Each wheel of a withdrawable circuit breaker's truck turns on a stub axle that stands out from a 3 mm steel tray wall with a 10.2 mm hole. Outward from the wall's face come a hardened spacer, 3 thick, 26 outside and 10.2 in the bore, and a wheel whose needle bearing, 15 in the bore and without an inner ring, lies from 4 to 20; the wheel has a recess 24 across from 21 to its outer face at 25, beyond which nothing may stand, and only this recess gives a tool access from outside. The axle also keeps the wheel on, carries up to 775 N at the bearing while the contacts are pushed home, and sees dust and condensation; four a truck make 6,000 a year.

Needles that run straight on the axle need a hard, ground track. So it is 16MnCr5, case-hardened and ground to 14.98 where the bearing runs, then plated and baked. Thread and shank are masked from carburising, up to the shoulder: a hard case there would be brittle under the nut's pull, and could crack from the hydrogen of the plating.

At 6,000 a year it is headed from wire, which forms head and socket without cutting, and its M10 thread is rolled. The head is 23 across and 3 thick. It keeps the wheel on with 0.5 end play and ends 0.5 inside the wheel's face. An 8 mm hexagon socket lets it be held through the recess.

At 3 mm from the wall the diameter steps down to 10. This shoulder clamps the spacer, which spreads the nut's pull over a 26 mm circle of thin wall instead of 15. The inside corner at this step has a radius of 0.4: a sharp one is formed by no heading die, and invites a crack. The spacer's bore leaves only 0.1 a side, so a plain edge would ride on this radius and keep the shoulder 0.14 off. The spacer's designer is therefore asked for a chamfer of 0.5 at both ends of the bore, which clears the radius even where the bore touches the shank. The corner under the head has the same radius; this ends 21.1 from the wall, and the bearing, with the end play taken up, reaches only 20.5.

The load acts 12 mm from the wall: 775 × 12 / 53 mm³ = 175 MPa on the thread's core, even if the clamped spacer is given no credit. The thread reaches 17 inside, enough for the wall and a lock nut.

The part in build123d (millimetres):

```python
"""Wheel axle. z runs outward from the tray's wall. Its shoulder clamps the hardened spacer, which spreads the nut's pull over the wall."""

import math
from build123d import *

LEAD_IN = 0.5
TRAY_X = 300
WHEEL_X = 325
WHEEL_W = 22
AXLE_D, AXLE_HEAD, AXLE_HEAD_H, AXLE_SHANK, AXLE_THREAD, AXLE_SOCKET = 14.98, 23, 3, 10, 17, (8, 5.5)
AXLE_SHOULDER = WHEEL_X - WHEEL_W - TRAY_X
AXLE_CORNER = 0.4  # radius of both inside corners; a chamfer of 0.5 in the spacer's bore clears the one at the shoulder


def outline(points):
    """A closed outline through (u, v) or (u, v, corner radius); ("arc", (u, v)) bows the side that it stands in."""
    corners = []
    for k, point in enumerate(points):
        if point[0] == "arc":
            corners[-1][3] = Vector(*point[1])
            continue
        here = Vector(*point[:2])
        if len(point) < 3 or not point[2]:
            corners.append([here, None, here, None])
            continue
        a, b = [(Vector(*p[:2]) - here).normalized() for p in (points[k - 1], points[(k + 1) % len(points)])]
        half = math.acos(a.dot(b)) / 2
        leg = point[2] / math.tan(half)
        corners.append([here + a * leg, here + (a + b).normalized() * point[2] * (1 / math.sin(half) - 1), here + b * leg, None])
    with BuildSketch(mode=Mode.PRIVATE) as sketch:
        with BuildLine():
            for (start, middle, end, bow), following in zip(corners, corners[1:] + corners[:1]):
                if middle is not None:
                    ThreePointArc(start, middle, end)
                if bow is not None:
                    ThreePointArc(end, bow, following[0])
                elif (following[0] - end).length > 1e-6:
                    Line(end, following[0])
        make_face()
    return sketch.sketch


def half_section(points):
    """The half section (r, z) of a piece that is round about z."""
    return Plane.XZ * outline(points)


def nose(r, z, way, size=LEAD_IN):
    """The two corners (r, z) of the chamfer at a shaft's end; way: along z into the shaft."""
    return [(r - size, z), (r, z + way * size)]


def at_z(z):
    return Plane.XY.offset(z)


r, end = AXLE_D / 2, WHEEL_X - TRAY_X - 0.5
with BuildPart() as axle:
    revolve(half_section([(0, -AXLE_THREAD), *nose(AXLE_SHANK / 2, -AXLE_THREAD, 1, 1), (AXLE_SHANK / 2, AXLE_SHOULDER, AXLE_CORNER), *nose(r, AXLE_SHOULDER, 1, 0.3), (r, end - AXLE_HEAD_H, AXLE_CORNER),
                          (AXLE_HEAD / 2, end - AXLE_HEAD_H), *nose(AXLE_HEAD / 2, end, -1)[::-1], (0, end)]), Axis.Z)
    with BuildSketch(at_z(end)):
        RegularPolygon(AXLE_SOCKET[0] / 2, 6, major_radius=False)
    extrude(amount=-AXLE_SOCKET[1], mode=Mode.SUBTRACT)

result = axle.part
```
